- Carries a folding landing leg under a drone's frame, and stops it when down and when folded.
- Datum: arm-pin axis on the frame's underside; x outward, z up.
- Frame: M4 screws come from above at (-14, ±24) and (12, ±24), and reach z = -6; 4 mm spring pins at (13, ±13). The 8 mm arm pin passes at the origin.
- Leg: a 10 mm thick tongue on a 6 mm pivot at x = 37, z = -13. It swings 65°, and its end flats land 7 mm above the pivot. From 28 mm down the leg, measured from the pivot, it is 24 mm thick.
- Lock: a bought 6 mm ball lock pin, 25 mm grip, across at x = 44.3, z = -31.6.
- An 8 mm spring round a 4 mm stem, at x = -14, rests at z = -4.5 and pushes with up to 14 N. When the stem is pulled down by hand, its 6 mm shoulder stops there too.
- Load: 4.8 kN on the lock pin if the foot strikes a stone.
- Outdoors. 400 a year.

A stone strike governs: 4.8 kN across the lock pin. Two cheeks put that pin in double shear. They measure 24.5 mm over both, so a 25 mm grip closes with 0.5 mm play. The slot is 10.2 mm, which leaves each cheek 7.15 mm thick. Bearing stress is 2,400 / (6 × 7.15) = 56 MPa, modest for 7075-T6.

The base works harder. The lock pin sits 20 mm from the pivot, so 4.8 kN brings 96 N·m, which bends the 6 mm base at the outer screws. Their holes and those of the spring pins leave 60 - 4 × 4 = 44 mm of its width, so the stress is 96,000 × 6 / (44 × 6²) = 364 MPa. 7075-T6 yields at 460 MPa or more, so the base holds with a quarter in hand.

The cheeks end at z = -39 with an 8 mm corner radius that runs round the lock hole and leaves about 4 mm of metal. Their furthest point is 27.3 mm from the pivot, so the leg's thick part swings past with 0.7 mm to spare.

The base is 6 mm thick, so its underside lies exactly where the tongue's flats land and is the stop at both ends of the swing. Its M4 holes are tapped, so the frame's screws need no nuts.

A 9.2 mm recess, 4.5 deep, seats the spring on a 1.5 mm floor, ample for 14 N. The floor also stops the stem's shoulder: even a 200 N pull shears it at only 200 / (π × 6 × 1.5) = 7 MPa. Two 14 mm holes lighten the base. Slot, recess and cross holes come from three sides, which suits milling from solid.

The model, in CadQuery:

```python
"""Leg fork."""

import math

import cadquery as cq

EDGE = 0.4  # lead-in and broken edge
LOWER_Z = 274
PIN_D = 8
FORK_BOLT_X, FORK_BOLT_Y, FORK_EAR = (-14, 12), 24, 6
FORK_BOLTS = [(x, s * FORK_BOLT_Y) for x in FORK_BOLT_X for s in (1, -1)]
DOWEL_D = 4
DOWELS = [(13, 13), (13, -13)]  # spring pins, which line the fork up with the frame
FORK_WINDOW, FORK_WINDOWS = 14, [(-1, 21.5), (-1, -21.5)]  # lightening holes
LATCH_R = 14
LATCH_STEM_D = 4
LATCH_BORE = 9.2
LATCH_BORE_DOWN = 4.5
LEG_X = 37
LEG_Z = 261
LEG_SPLAY = 37.5
LEG_PIN_D = 6
LOCK_R, LOCK_ANGLE = 20, 16  # from the pivot, and inward of the leg: a ball lock pin goes through both cheeks and the tongue, or under the folded tongue
LOCK_HOLE = 6.05
LEG_BASE, LEG_CHEEK_X, LEG_CHEEK_L, LEG_CHEEK_R = 6, (27, 52), 39, 8
TONGUE_T, TONGUE_PLAY, LEG_GRIP = 10, 0.1, 24.5  # the last is over both cheeks
LEG_HALF = LEG_GRIP / 2

LOCK_TILT = math.radians(LEG_SPLAY - LOCK_ANGLE)
LOCK_AT = (LEG_X + LOCK_R * math.sin(LOCK_TILT), LEG_Z - LOWER_Z - LOCK_R * math.cos(LOCK_TILT))  # x, z


def leg_fork_base():
    left, ear = FORK_BOLT_X[0] - FORK_EAR - 1, FORK_BOLT_Y + FORK_EAR
    return (
        cq.Workplane("XY")
        .polyline([(left, -ear), (FORK_BOLT_X[1] + FORK_EAR, -ear), (LEG_CHEEK_X[1], -LEG_HALF), (LEG_CHEEK_X[1], LEG_HALF), (FORK_BOLT_X[1] + FORK_EAR, ear), (left, ear)])
        .close()
        .extrude(-LEG_BASE)
        .edges("|Z and (not >X)")
        .fillet(FORK_EAR - 1)
    )


def leg_cheek():
    return (
        cq.Workplane("XY", origin=(LEG_CHEEK_X[0], 0, -LEG_CHEEK_L))
        .box(LEG_CHEEK_X[1] - LEG_CHEEK_X[0], LEG_GRIP, LEG_CHEEK_L, centered=(False, True, False))
        .edges("|Y and <Z")
        .fillet(LEG_CHEEK_R)
    )


base, cheek = leg_fork_base(), leg_cheek()
tongue_slot = cq.Workplane("XY", origin=(LEG_X, 0, -LEG_BASE - LEG_CHEEK_L)).box(
    LEG_CHEEK_L, TONGUE_T + 2 * TONGUE_PLAY, LEG_CHEEK_L, centered=(True, True, False)
)

fork = (
    base.union(cheek)
    .cut(tongue_slot)
    .pushPoints(FORK_BOLTS)
    .hole(4, LEG_BASE)
    .pushPoints(DOWELS)
    .hole(DOWEL_D, LEG_BASE)
    .pushPoints(FORK_WINDOWS)
    .hole(FORK_WINDOW, LEG_BASE)
    .pushPoints([(0, 0)])
    .hole(PIN_D + 0.3, LEG_BASE)
    .pushPoints([(-LATCH_R, 0)])
    .cboreHole(LATCH_STEM_D + 0.3, LATCH_BORE, LATCH_BORE_DOWN, LEG_BASE)
)

fork = (
    fork.copyWorkplane(cq.Workplane("XZ", origin=(0, -LEG_HALF, 0)))
    .pushPoints([(LEG_X, LEG_Z - LOWER_Z)])
    .cskHole(LEG_PIN_D, LEG_PIN_D + 2 * EDGE, 90)
    .pushPoints([LOCK_AT])
    .cskHole(LOCK_HOLE, LOCK_HOLE + 2 * EDGE, 90)
)

result = fork
```
